This cabinet front on a floor-standing bag packer in dusty shops keeps hands off cams and mains, 500 a year. In mm as x/z from film line and floor, the cabinet spans −362/130 to 238/980 under a lapping 1.2 mm cover; through the front pass a jaw carrier (348×40, 0/418), swinging sealing arms (16×16, ±64/738, 5.6 outward) and 16 mm shafts (±20/562, the left yielding 2.6), and onto it go M5 screws (±136/462, ±136/713, ±203/398, ±48/874, ±80/930), M6 (±80/960), M4 (±50/281), 16 mm grommets and lever (−124/335, ±85/662, 135/950, −243/506), lamp (8, −224/739), switch (30×22, −278/739) and keypad (−265/847; from there M3 ±52/±44, displays 36×15 −22/30, 28/30 and 23×14 −16/8, 34/8, tail 20 wide 0/−25). At its sides, as y/z behind the face, come M8 posts (15/846, 15/947), right panel screws M4 (44/170, 44/530, 44/890) and, left, door latches gripping an edge at y 58.

The front has to close the cabinet, let moving pieces through and place all that is screwed to it. I laser-cut it from 1.2 mm stainless steel 304, so its many openings need no tool, and fold it. Stiles 58 mm deep wrap both corners and end in 12 mm lips, which stiffen them and give the latches their edge. It is 597.6 mm wide, so the cover's skirts lap over it within 600 mm. A 20 mm top flange lies under the cover and stops 5 mm short of each side, clear of the corner bends.

The jaw window, 354 × 56 mm, leaves the carrier 3 mm at each end and 8 mm above and below. Openings of 30 × 22 mm leave the arms about 4 mm at either end of their swing. Shaft holes of 23 mm give 3.5 mm all round, of which the left shaft uses 2.6 mm. The side panel's holes are 5.4 mm for clinch nuts, as 1.2 mm of sheet holds under two turns of M4.

Every opening serves a piece that passes through the front or is fixed to it. I leave no spare ones, as even two 5 mm holes low on the left would let shop dust in to the wiring.

The part in build123d (millimetres):

```python
"""Front panel. Its origin is on the face, at the middle of the width and the bottom edge: 62 left of the film line and 130 above the floor."""

from build123d import *

UP = (0, 0, 1)
RIGHT = (1, 0, 0)
FRONT = (0, -1, 0)
BACK = (0, 1, 0)
SIDES = (-1, 1)
CLEAR = {3: 3.4, 4: 4.5, 5: 5.5, 6: 6.6, 8: 9, 10: 10.2, 12: 12.5}
CLINCH_HOLE = 5.4
LINE = 62  # x of the film line, the centre plane of reel, weigher, former and jaws; their x sizes count from it
RAIL_H = 40
BASE_Z = 90
BASE_TOP = BASE_Z + RAIL_H
SHEET = 1.2
CAB_W, CAB_D, CAB_TOP = 600, 490, 980
CAB_X = CAB_W / 2 - SHEET  # outside of stiles and door; the top's skirts lap over them
STILE = 58
LIP = 12
SIDE_SCREW_Y, SIDE_SCREW_Z = (44, CAB_D - 44), (170, 530, 890)
KEYPAD_SCREWS = [(x, y) for x in (-52, 52) for y in (-44, 44)]
RED_DISPLAY, RED_AT = (36, 15), [(-22, 30), (28, 30)]
GREEN_DISPLAY, GREEN_AT = (23, 14), [(-16, 8), (34, 8)]
KEYS_Y = -25
WINDOW_W, WINDOW_H = 354, 56
GROMMET_HOLE = 16
SLIDE_Z = 305
SLIDE_SCREWS = [(-50, -24), (50, -24)]
TUBE = 30
CHASSIS_X = 203
UPRIGHT_HOLE_Z = (200, 398, 640)
INNER_SCREWS = [(x, z) for x in (-136, 136) for z in (462, 713)]
JAW_Z = 418
FLANGE_T = 1.5
FILM = 0.2
ARM_Z, ARM_T = 738, 16
BAR_W = 22
BAR_PAD_T = 10
BAR_SPACER_L = 22.5
HOLDER_X = FILM / 2 + BAR_W + BAR_PAD_T + FLANGE_T + BAR_SPACER_L + ARM_T / 2
WHEEL_X = 20
WHEEL_Z = 562
LEVER_X = -181
LEVER_Z = 506
FORK_FOOT_X = 48
FORK_SCREW_Z = 874
GUIDE_PIN_X = 80
GUIDE_PIN_Z = 960
PIN_SCREW_Z = 930
POST_BOLT_Z = (846, 947)


def at(x, y, z, way=UP, x_dir=None):
    """A place whose z axis points along way."""
    return Plane((x, y, z), x_dir=x_dir or (BACK if way[0] else RIGHT), z_dir=way).location


def on(frame, points, z=0, way=UP):
    """Places at height z over points of a frame's own plane."""
    return [frame * at(x, y, z, way) for x, y in points]


HERE = Location()
MID = Pos(LINE, 0, 0)
FRONT_PANEL = Pos(0, 0, BASE_TOP)
KEYPAD = at(-203, 0, 847, FRONT)
SWITCH = at(-216, 0, 739, FRONT)
LAMP = at(-162, 0, 739, FRONT)
SLIDE = MID * Pos(0, 0, SLIDE_Z)
PANEL_SCREWS = [MID * at(x, 0, z, FRONT) for x, z in INNER_SCREWS + [(s * CHASSIS_X, UPRIGHT_HOLE_Z[1]) for s in SIDES]]
SIDE_SCREWS = [at(CAB_W / 2, y, z, RIGHT) for y in SIDE_SCREW_Y for z in SIDE_SCREW_Z]
POST_BOLTS = [at(s * CAB_W / 2, TUBE / 2, z, (s, 0, 0)) for s in SIDES for z in POST_BOLT_Z]
FORK_SCREWS = [MID * at(s * FORK_FOOT_X, 0, FORK_SCREW_Z, FRONT) for s in SIDES]
GUIDE_PINS = [MID * at(s * GUIDE_PIN_X, 0, GUIDE_PIN_Z, FRONT) for s in SIDES]
PIN_SCREWS = [MID * at(s * GUIDE_PIN_X, 0, PIN_SCREW_Z, FRONT) for s in SIDES]
SLIDE_HOLES = [SLIDE * at(x, 0, z, FRONT) for x, z in SLIDE_SCREWS]
GROMMETS = [MID * at(x, 0, z, FRONT) for x, z in ((-124, 335), (-85, 662), (85, 662), (135, 950))]
HANGING = (Align.CENTER, Align.CENTER, Align.MAX)
CUT = Mode.SUBTRACT


def seen_from(frame, places):
    """Places of the product, in the coordinates of the piece that stands at frame."""
    return [frame.inverse() * place for place in places]


def folded(plane, points, t):
    """Section of a bent sheet: the points run along one face, the metal lies to their left, the inner radius is t."""
    path = [Vector(*p) for p in points]
    ways = [(b - a).normalized() for a, b in zip(path, path[1:])]
    normals = [Vector(-w.Y, w.X) for w in ways]
    other = [p + (a + b) * (t / (1 + a.dot(b))) for p, a, b in zip(path, normals[:1] + normals, normals + normals[-1:])]
    with BuildSketch(plane, mode=Mode.PRIVATE) as sketch:
        Polygon(*[(p.X, p.Y) for p in path + other[::-1]], align=None)
        for k in range(1, len(path) - 1):
            inner, outer = (other[k], path[k]) if ways[k - 1].cross(ways[k]).Z > 0 else (path[k], other[k])
            fillet(sketch.vertices().sort_by_distance(inner)[0], t)
            fillet(sketch.vertices().sort_by_distance(outer)[0], 2 * t)
    return sketch.sketch


def slab(w, h, z0, z1, radius=0, centres=((0, 0),), frame=HERE, mode=Mode.ADD):
    """Rectangles with round corners, from z0 to z1 of a frame."""
    with BuildSketch(Plane(frame).offset(z0), mode=Mode.PRIVATE) as sketch:
        with Locations(*centres):
            RectangleRounded(w, h, radius) if radius else Rectangle(w, h)
    extrude(sketch.sketch, z1 - z0, mode=mode)


def drill(places, d, depth):
    with Locations(*places):
        Cylinder(d / 2, depth, align=HANGING, mode=CUT)


def display_windows(frame, z0, z1):
    for (w, h), centres in ((RED_DISPLAY, RED_AT), (GREEN_DISPLAY, GREEN_AT)):
        slab(w + 1.6, h + 1.6, z0, z1, 1.6, centres, frame, CUT)
    slab(22, 4, z0, z1, 1.6, [(0, KEYS_Y)], frame, CUT)  # for the keys' tail


def wrapped_panel():
    """A panel that folds round both corners into stiles with lips, and has a flange under the top cover."""
    high = CAB_TOP - BASE_TOP - SHEET
    plan = [(LIP - CAB_X, STILE), (-CAB_X, STILE), (-CAB_X, 0), (CAB_X, 0), (CAB_X, STILE), (CAB_X - LIP, STILE)]
    extrude(folded(Plane.XY, plan, SHEET), high - 2 * SHEET, dir=UP)
    extrude(folded(Plane.YZ, [(20, high), (0, high), (0, high - 10)], SHEET), CAB_X - 5, both=True)


def own(*places):
    return seen_from(FRONT_PANEL, places)

face, keypad, switch = own(MID * at(0, 0, 0, FRONT), KEYPAD, SWITCH)
with BuildPart() as part:
    wrapped_panel()
    slab(WINDOW_W, WINDOW_H, -SHEET, 0, 1, [(0, JAW_Z)], face, CUT)
    slab(30, 22, -SHEET, 0, 3, [(s * (HOLDER_X + 3), ARM_Z) for s in SIDES], face, CUT)
    slab(30, 22, -SHEET, 0, 0, frame=switch, mode=CUT)
    display_windows(keypad, -SHEET, 0)
    drill(on(keypad, KEYPAD_SCREWS), CLEAR[3], SHEET)
    drill(on(face, [(s * WHEEL_X, WHEEL_Z) for s in SIDES]), 23, SHEET)
    drill(own(*PANEL_SCREWS, *FORK_SCREWS, *PIN_SCREWS), CLEAR[5], SHEET)
    drill(own(*GUIDE_PINS), CLEAR[6], SHEET)
    drill(own(*SLIDE_HOLES), CLEAR[4], SHEET)
    drill(own(*GROMMETS, at(LEVER_X, 0, LEVER_Z, FRONT)), GROMMET_HOLE, SHEET)
    drill(own(LAMP), 8, SHEET)
    drill(own(*POST_BOLTS), CLEAR[8], 2 * SHEET)
    drill(own(*SIDE_SCREWS[:3]), CLINCH_HOLE, 2 * SHEET)

result = part.part
```
